A hollow robot foot is open underneath so that its reducer screws can be reached. A cover has to close that opening and hold the cable bundle where it turns upward.

- Datum: centre of the opening, x pointing forward.
- The opening has a round recess, 250 mm across and 10 mm deep from the floor, with four M5 threads on a 235 mm circle at 45° to x.
- Nothing may touch the floor, screw heads included.
- On the upper side sits a bought clamp for a 46 mm bundle, held by two M5 screws put in from above at x −58, y ±31 mm.
- It carries only the weight and tug of the cables.
- Dust and damp come from the floor.
- 1,000 a year.

A flat disc does this job, so it is laser cut from mild steel and painted. At 249 mm across it drops into the recess with 0.5 mm all round.

I make it 3 mm thick. Its underside then lies 7 mm above the floor, and the 5 mm heads of the M5 screws still clear the floor by 2 mm. The four screw holes are 5.8 mm, which takes up position errors in a cast and drilled foot.

The clamp screws come from above and need threads, but 3 mm of sheet holds fewer than four turns of M5. Two 6.4 mm holes therefore take self-clinching nuts, pressed in from below so that the screws pull them tighter into the sheet. These holes are drilled in a jig, because the nuts need a closer hole than the screws do.

The model, in CadQuery:

```python
"""Sole cover."""

import cadquery as cq

SOLE_COVER_SEAT = 250
SOLE_COVER_TAPS = 235  # bolt circle
SHEET_THICK, CLINCH_HOLE = 3, 6.4  # for M5 self-clinching nuts
SADDLE_SPAN = 62
SOLE_SADDLE = (-58, 0)

sole_cover_blank = (
    cq.Workplane("XY")
    .circle(SOLE_COVER_SEAT / 2 - 0.5)
    .polarArray(SOLE_COVER_TAPS / 2, 45, 360, 4)
    .circle(5.8 / 2)
    .extrude(SHEET_THICK)
)

result = (
    sole_cover_blank.faces(">Z")
    .workplane(origin=(*SOLE_SADDLE, SHEET_THICK))
    .pushPoints([(0, SADDLE_SPAN / 2), (0, -SADDLE_SPAN / 2)])
    .hole(CLINCH_HOLE)
)
```
